- Holds a fixed pair of cameras on the rear of an upright mast, at a height that can be adjusted.
- Mast: carbon fibre tube, 56 mm outside, with a wall of only 2 mm.
- A separate half collar closes round the front. Its two M5 screws pass 36 mm to each side of the mast's axis.
- Camera bracket: a flat tab 60 mm wide on the rear, with two screw holes for M4, 30 mm apart and 16 mm above its lower edge.
- Load: about 0.5 kg of cameras and bracket, and knocks from hands.
- It must not turn or slip, nor crush the tube.
- One a year.

The tube's wall is thin, so the grip is spread: the saddle is 38 mm high and bored to the tube's own 56 mm. It stops 0.5 mm short of the middle, which leaves a gap for the two screws to close.

Its rear is a flat pad, 68 mm wide and 42 mm from the axis, wider than the bracket's tab. The two M4 threads are 11 mm deep and still leave more than 5 mm of metal to the tube.

The ears are 9 mm thick at the screws and threaded M5, so the collar needs no loose nuts. Fillets of 5.5 mm join them to the pad.

With one to make, it is milled from a block of 6061. The bore and the pad then come from the same piece, and the cameras sit square to the mast.

CAD program (build123d, mm):

```python
"""Clamp saddle."""

from build123d import *

MAST_D = 56
CLAMP_H = 38
CLAMP_D = 68
CLAMP_EAR = 10
CLAMP_BACK = 42
CLAMP_SCREW_Y = 36
CLAMP_HOLES = [(y, 16) for y in (-15, 15)]
CUT = Mode.SUBTRACT
CENTRE = [(0, 0)]
ALONG_X = Plane.YZ


def boss(d, z0, z1, spots=CENTRE, on=Plane.XY, mode=Mode.ADD):
    with Locations(*[on.location * Pos(u, v, (z0 + z1) / 2) for u, v in spots]):
        Cylinder(d / 2, abs(z1 - z0), mode=mode)


def hole(d, z0, z1, spots=CENTRE, on=Plane.XY):
    boss(d, z0, z1, spots, on, CUT)


back = CLAMP_BACK
screw_hole = 5

with BuildPart() as clamp:
    with BuildSketch() as plan:
        Circle(CLAMP_D / 2)
        Rectangle(2 * CLAMP_EAR, 2 * CLAMP_SCREW_Y + 14)
        if back:
            Rectangle(2 * back, CLAMP_D)
        split(bisect_by=Plane.YZ.offset(-0.5), keep=Keep.BOTTOM)
        fillet([v for v in plan.vertices() if abs(v.X + CLAMP_EAR) < 0.01 and abs(v.Y) < CLAMP_SCREW_Y], 5.5)
        Circle(MAST_D / 2, mode=CUT)
    extrude(amount=CLAMP_H)
    ears = [(y, CLAMP_H / 2) for y in (-CLAMP_SCREW_Y, CLAMP_SCREW_Y)]
    hole(screw_hole, -CLAMP_EAR, 0, ears, ALONG_X)
    hole(9.5, -CLAMP_D, -CLAMP_EAR + 0.5, ears, ALONG_X)
    if back:
        hole(4, -back, 11 - back, CLAMP_HOLES, ALONG_X)

result = clamp.part
```
